Keep drips and fingers off the flight computer in a spraying drone's nose: the circuit board is 70 × 56 mm, its top is 9.6 mm above a metal base, and its plugs and the bends of their cables need 30 mm more. The base, 103 × 67 mm, is fixed by M3 screws at ±46 mm across and ±22 mm along from its centre; cables leave over a width of 44 mm at the rear and 12 mm at the front, up to 35 mm above the base. A fault could heat the board, so the cover must not feed a flame, and it sits on rubber mounts, which makes every gram shake with the sensors. Plan for 4,000 a year.

The flame demand points to a V0 grade of PC-ABS, injection moulded as a box open below. It measures 80 × 66 mm at the foot and 44 mm high. With 1.8 mm walls the roof's inside is at 42.2 mm, which leaves 32.6 mm over the board, and there is nearly 3 mm of air beside it.

The walls lean in by 2°, so the box leaves its mould easily, and the outer edges are rounded by 5 mm, which stiffens a thin shell. Two notches, 50 mm wide at the rear and 18 mm at the front, run up 38 mm from the foot and narrow by about 5 mm on the way. Because they are open below, the cover can be lowered over cables that are already plugged in.

Four ears, 3 mm thick, lie on the base outside the walls. Their 3.4 mm holes take the screws that fix the base as well.

The part in FreeCAD (millimetres):

```python
"""Computer cover."""

import FreeCAD as App
import Part
from FreeCAD import Vector
from math import cos, radians, tan

FLIGHT_BOX = (80, 66, 44)
FLIGHT_EARS = [(x, y) for x in (-46, 46) for y in (-22, 22)]
FLIGHT_NOTCHES = [(0, FLIGHT_BOX[1] / 2, 50, 38), (0, -FLIGHT_BOX[1] / 2, 18, 38)]
LID_WALL = 1.8
EAR_T = 3


def oblong(w, h, z, at=(0, 0)):
    points = [Vector(at[0] + i * w / 2, at[1] + j * h / 2, z) for i, j in ((-1, -1), (1, -1), (1, 1), (-1, 1))]
    return Part.makePolygon(points + points[:1])


def holes(points, d, z0, z1):
    return [Part.makeCylinder(d / 2, z1 - z0, Vector(x, y, z0)) for x, y in points]


def rounded_block(w, h, z0, z1, r, at=(0, 0)):
    """A rectangle from z0 to z1 with rounded upright edges."""
    box = Part.makeBox(w, h, z1 - z0, Vector(at[0] - w / 2, at[1] - h / 2, z0))
    upright = [e for e in box.Edges if e.BoundBox.ZLength > (z1 - z0) / 2]
    return box.makeFillet(r, upright)


def tapered_block(w, h, z0, z1, at, draft):
    """A rectangle from z0 to z1 that narrows by its draft."""
    less = abs(z1 - z0) * tan(radians(draft))
    return Part.makeLoft([oblong(w, h, z0, at), oblong(w - 2 * less, h - 2 * less, z1, at)], True, True)


def lid_body(size, depth, bottom):
    """The lid's outside, moved in by depth, with its walls leaning in and its edges rounded."""
    w, deep, h = size
    lean = tan(radians(2))
    top = h - depth
    inward = depth / cos(radians(2))
    x0, x1 = [w / 2 - inward - z * lean for z in (bottom, top)]
    y0, y1 = [deep / 2 - inward - z * lean for z in (bottom, top)]
    # a wedge narrows along y, so it is turned upright
    body = Part.makeWedge(-x0, bottom, -y0, -y1, -x1, x0, top, y0, y1, x1)
    body = body.rotated(Vector(0, 0, 0), Vector(1, 0, 0), 90)
    edges = [e for e in body.Edges if e.BoundBox.ZMax > bottom + 1]
    return body.makeFillet(5 - depth, edges)


size = FLIGHT_BOX
ears = FLIGHT_EARS
notches = FLIGHT_NOTCHES

cover = lid_body(size, 0, 0)
cover = cover.multiFuse([rounded_block(16, 10, 0, EAR_T, 3, (x - 3.5 * x / abs(x), y)) for x, y in ears])
cover = cover.removeSplitter()

cover = cover.cut(lid_body(size, LID_WALL, -20))
for x, y, w, h in notches:
    cover = cover.cut(tapered_block(w, 12, 0, h, (x, y), 4))
for hole in holes(ears, 3.4, 0, EAR_T):
    cover = cover.cut(hole)

result = cover
Part.show(result)
```
